- Closes the bow of an underwater hull and ties it to the deck. Datum: hull axis, x to port, y up.
- Drum behind it: bore 220 mm, flange 258 mm, face O-ring between 224 and 233 mm. M4 threads at radius 124 mm, every 30 degrees from the top, none at the bottom.
- Midway between them, a key and 7 mm screw heads must pass to screws further aft.
- Deck: 135 mm below the axis, M5 screws from below at x = ±47 and ±77.
- Four rack beams: M6 at x = ±67, y = -58 and 22.
- Sixteen M12 fittings (hexagon 19, plugs 21 mm wide) and two M16 (24, 28 mm), each sealing under its hexagon.
- Switch box: M4 threads 28 mm apart in x, centred on x = -172, y = -23; a 16 mm boot with its finished 6 mm cable passes between them.
- 0.3 MPa outside. One a year.

One flat plate can be lid, foot and switch bracket at once. It is laser-cut from aluminium 6061-T6 and faced on both sides to 10 mm, because the drum's O-ring seals on the dry face.

Over the 220 mm bore, the 9.5 mm left under a spot face bends to 1.24 x 0.3 x (110/9.5)² = 50 MPa. The tightest pair of ports leaves 16 mm of metal in a 30 mm pitch, which raises that to about 94 MPa; yield is about 240.

Every wet seal gets a spot face 0.5 mm deep: 23 mm for M12, 29 mm for M16 and 17 mm for the beam screws. Neighbouring M12 ports stand at least 30 mm apart, which leaves 9 mm between their plugs.

The foot is 170 mm wide, with four M5 threads in its edge. Twelve 7.8 mm holes pass key and screw heads. On the ear, a slot 8 mm wide opens the 17 mm hole downward, so the finished cable slips in sideways.

CAD program (FreeCAD, mm):

```python
"""Connector cap."""

import math

import FreeCAD as App
import Part
from FreeCAD import Vector

HEIGHT = 508
SIDES = (-1, 1)
Y, Z = Vector(0, 1, 0), Vector(0, 0, 1)
PITCH = {3: 0.5, 4: 0.7, 5: 0.8, 6: 1, 8: 1, 10: 1, 12: 1.5, 16: 1.5}  # ports from M8 up are fine
CLEARANCE = {3: 3.4, 4: 4.5, 5: 5.5, 6: 6.6}
TAP_DEPTH = 12
SOCKET_THREAD = 12
POWER_THREAD = 16
DECK_TOP = 244
CABLE_SLOT = 8
FLANGE_R = 129
BOLT_R = 124
BOLTS = 12
HULL_Z = HEIGHT - FLANGE_R
CAP_T = 10
SPOT_DEPTH, SOCKET_SPOT_D, POWER_SPOT_D, BEAM_SPOT_D = 0.5, 23, 29, 17  # every seal on the cap's wet side lies on a spot face
PORT_SEAT = CAP_T - SPOT_DEPTH
KEY_HOLE = 7.8
CAP_FOOT_W, CAP_SCREW_X = 170, (-77, -47, 47, 77)
PORTS = {  # across and up from the hull's axis
    "stern sway": (-48, 74), "tether": (-16, 74), "bow heave": (16, 74), "stern heave": (48, 74),
    "starboard surge": (-80, 44), "velocity log": (-48, 44), "down camera": (-16, 44), "hydrophones": (16, 44), "valves": (48, 44), "port surge": (80, 44),
    "starboard pod": (-90, -8), "kill switch": (-58, -8), "forward camera": (-26, -8), "status light": (58, -8), "port pod": (90, -8), "bow sway": (-88, -38),
}
POD_PORTS = ["starboard pod", "port pod"]
DEPTH_PORT, TEMPERATURE_PORT = (16, -8), (-30, -78)
BEAM_X = 67
BEAM_Z = (-58, 22)
SWITCH_X = -172
SWITCH_Z = 346
SWITCH_BOX = (42, 46, 32)
SWITCH_HOLES = 28
REED_Z = 10


def circle_of(radius, count, start=0):
    return [(radius * math.cos(a), radius * math.sin(a)) for a in (math.radians(start + 360 * k / count) for k in range(count))]


def rounded(points, radius):
    """A plate as thick as the cap, from a polygon with round corners."""
    corners = [Vector(x, y, 0) for x, y in points]
    plate = Part.Face(Part.makePolygon(corners + corners[:1])).extrude(Z * CAP_T)
    return plate.makeFillet(radius, [e for e in plate.Edges if e.BoundBox.ZLength > CAP_T / 2])


def mirrored(points):
    """An outline that is symmetric about x = 0, from its +x half."""
    return points + [(-x, y) for x, y in reversed(points) if x]


def tapped(d, start, into, depth=TAP_DEPTH):
    """A blind thread, with the core hole and the drill's point below it."""
    pitch = PITCH[d]
    core, floor = (d - pitch) / 2, depth + 2 * pitch
    thread = Part.makeCylinder(d / 2, depth, start, into)
    drilled = Part.makeCylinder(core, floor - depth, start + into * depth, into)
    point = Part.makeCone(core, 0, 0.6 * core, start + into * floor, into)
    return thread.multiFuse([drilled, point])


def rods(d, z0, z1, places):
    """Cylinders from z0 to z1."""
    return [Part.makeCylinder(d / 2, z1 - z0, Vector(x, y, z0)) for x, y in places]


BOLT_CIRCLE = circle_of(BOLT_R, BOLTS, 180 / BOLTS)
DRUM_CIRCLE = circle_of(BOLT_R, BOLTS, 90)[1:]  # midway between those, here with y down; the drum has no thread at the bottom
CAP_CIRCLE = [(x, -y) for x, y in DRUM_CIRCLE]
BEAMS = [(side * BEAM_X, z) for z in BEAM_Z for side in SIDES]
SOCKET_PORTS = [*[place for port, place in PORTS.items() if port not in POD_PORTS], DEPTH_PORT, TEMPERATURE_PORT]
POWER_PORTS = [PORTS[port] for port in POD_PORTS]
SPOT_FACES = {BEAM_SPOT_D: BEAMS, SOCKET_SPOT_D: SOCKET_PORTS, POWER_SPOT_D: POWER_PORTS}


def make_connector_cap():
    """Stands on the deck and carries drum, rack, sockets and, on its ear, the kill switch. Both sides are faced; the dry one, on which the drum's O-ring seals, is z = 0."""
    foot, ear_y = DECK_TOP - HULL_Z, SWITCH_Z + REED_Z - HULL_Z
    ear_x = SWITCH_X - SWITCH_BOX[0] / 2
    cap = Part.makeCylinder(FLANGE_R, CAP_T).multiFuse([
        rounded(mirrored([(CAP_FOOT_W / 2, foot), (CAP_FOOT_W / 2 + 18, -60)]), 3),
        rounded([(ear_x, ear_y - 15), (-100, ear_y - 28), (-100, ear_y + 34), (ear_x, ear_y + 18)], 6),
    ]).removeSplitter()

    switch_screws = [(SWITCH_X + side * SWITCH_HOLES / 2, ear_y) for side in SIDES]
    holes = []
    for d, places in (
        (CLEARANCE[4], CAP_CIRCLE + switch_screws),
        (KEY_HOLE, BOLT_CIRCLE),
        (17, [(SWITCH_X, ear_y)]),
        (CLEARANCE[6], BEAMS),
        (SOCKET_THREAD, SOCKET_PORTS),
        (POWER_THREAD, POWER_PORTS),
    ):
        holes += rods(d, -1, CAP_T + 1, places)
    cap = cap.cut(holes)
    cap = cap.cut(Part.makeBox(CABLE_SLOT, 24, CAP_T + 2, Vector(SWITCH_X - CABLE_SLOT / 2, ear_y - 24, -1)))  # lets the finished cable in

    spots = []
    for d, places in SPOT_FACES.items():
        spots += rods(d, PORT_SEAT, CAP_T + 1, places)
    cap = cap.cut(spots)
    cap = cap.cut([tapped(5, Vector(x, foot, CAP_T / 2), Y) for x in CAP_SCREW_X])
    return cap.removeSplitter()


result = make_connector_cap()
Part.show(result)
```
